The upper edge of our steel door leaf ends in a channel that is open upward. Left like that, it would collect rain and dirt. Design a cover for it.

The channel is 40.2 mm wide inside, 16.8 mm deep and 938.8 mm long, of 1.2 mm galvanised steel, with 1.2 mm radii in its inner corners. The cover has to finish flush with the channel's rims, because the frame passes only 3 mm above. It carries nothing but its own weight and a fitter's hand, and is painted together with the leaf. It must stay in place in a fire. We build 3,000 leaves a year, one cover each.

A flat strip would have nothing to locate it between the rims, so the cap is a shallow channel turned upside down. Its two flanges guide it into the leaf's channel and stiffen the 938.8 mm length.

It is folded from the same 1.2 mm galvanised steel as the leaf, so the two can be tack welded and powder coated together, and the joint does not depend on glue in a fire. Laser cutting and two folds need no special tool.

Outside width is 40.0 mm, which leaves 0.1 mm at each side: enough to slide in, and small enough to tack. The flanges are 12 mm high. With the top flush they end 4.8 mm above the channel's floor, clear of its corner radii, so only the welder's fixture sets the height.

CAD program (CadQuery, mm):

```python
"""Top cap, drawn upside down: its top face lies on z = 0, and its flanges point up."""

import cadquery as cq

FRAME_W = 1020
FACE = 50
STOP = 16
JAMB_X = FRAME_W / 2 - FACE
GAP = 3
LEAF_T = 45
SKIN_T = 1.2
EDGE_X = JAMB_X + STOP - GAP
CORE_T, CORE_X = LEAF_T - 2 * SKIN_T, EDGE_X - 2 * SKIN_T

width = CORE_T - 2 * SKIN_T - 0.2
height = 12
length = 2 * (CORE_X - SKIN_T)

inside = (
    cq.Workplane("XY", origin=(0, 0, SKIN_T))
    .box(length, width - 2 * SKIN_T, height - SKIN_T, centered=(True, True, False))
    .edges("|X and <Z")
    .fillet(SKIN_T)
)

result = (
    cq.Workplane("XY")
    .box(length, width, height, centered=(True, True, False))
    .edges("|X and <Z")
    .fillet(2 * SKIN_T)
    .cut(inside)
)
```
